Each corner of a spraying aircraft stands on a straight strut that leans 23 degrees from upright. Distances run along the strut from the skid's axis. The skid's fitting has a 20.1 mm bore with its floor at 10 mm and an M3 cross bolt at 26 mm, lying in the plane of the lean. Two more fittings with the same bore grip it higher up, the lower one from 327 mm, with M3 bolts at 343 and 399 mm square to that plane. The body's level underside crosses the strut's axis at 415 mm and must not be touched. A hard landing pushes up on the foot with 1,100 N. Build 800 a year for wet, chemical-laden fields.

Bending at the second fitting governs. The foot's push has a lever of 327 × sin 23° = 128 mm, which makes 141 N m. A 20 mm tube with a 1.5 mm wall has 375 mm³, so it sees 376 MPa, plus 12 MPa of direct load. That rules out 6061 and suits 7075-T6 at about 500 MPa. A 1 mm wall would reach 520 MPa.

The tube is sawn to 400 mm, drilled in a jig and anodised. It ends at 410 mm: because it leans, the high side of its square end rises another 4.2 mm, still short of the body at 415 mm.

Three 3.2 mm holes go right through, 16, 333 and 389 mm from the foot. The upper two run square to the lean, so they cut the tube where bending stress is least. The lowest lies the other way, close to the foot, where the moment is small.

The model, in FreeCAD:

```python
"""Leg. z runs up the tube from its lower end, which stands 10 mm along the strut from the skid's axis; x lies in the plane of the lean."""

import FreeCAD as App
import Part
from FreeCAD import Vector
from math import cos, radians

M3_CLEAR = 3.2
ARM_Z = 422
BODY_GAP = 40
FLOOR_Z = ARM_Z - BODY_GAP / 2
BELLY_T = 4
BELLY_Z = FLOOR_Z - BELLY_T
FOAM_D = 32
LEG_LEAN = 23
LEG_D = 20
LEG_WALL = 1.5
TEE_FLOOR = 10
TEE_BOLT = 26
LEG_BOLT = 16
LEG_GAP = 5
SKID_Z = FOAM_D / 2
TANK = [(125, 60, 22, -51, 18), (175, 104, 112, 0, 45), (248, 149, 154, 0, 45), (308, 149, 154, 0, 45)]
TANK_TOP = TANK[3][0]
BOSS_H = 6
TRAY_T = 3
TRAY_Z = TANK_TOP + BOSS_H
TRAY_TOP = TRAY_Z + TRAY_T
EAST = Vector(1, 0, 0)
NORTH = Vector(0, 1, 0)


def leg_run(z):
    """Distance along a leg from the skid's axis to that height."""
    return (z - SKID_Z) / cos(radians(LEG_LEAN))


LEG_L = round(leg_run(BELLY_Z) - LEG_GAP - TEE_FLOOR)
LEG_BOLT_AT = [TEE_BOLT - TEE_FLOOR, leg_run(TRAY_TOP) + LEG_BOLT - TEE_FLOOR, leg_run(BELLY_Z) - LEG_BOLT - TEE_FLOOR]


def rod(diameter, start, way, length):
    """A cylinder from a point."""
    return Part.makeCylinder(diameter / 2, length, start, way)


LEG_HOLES = [(M3_CLEAR, z, side) for z, side in zip(LEG_BOLT_AT, (EAST, NORTH, NORTH))]

up = Vector(0, 0, 1)
leg = rod(LEG_D, Vector(0, 0, 0), up, LEG_L)
leg = leg.cut(rod(LEG_D - 2 * LEG_WALL, Vector(0, 0, 0), up, LEG_L))
for hole, z, side in LEG_HOLES:
    leg = leg.cut(rod(hole, Vector(0, 0, z) + side * LEG_D, side * -1, LEG_D * 2))

result = leg
Part.show(result)
```
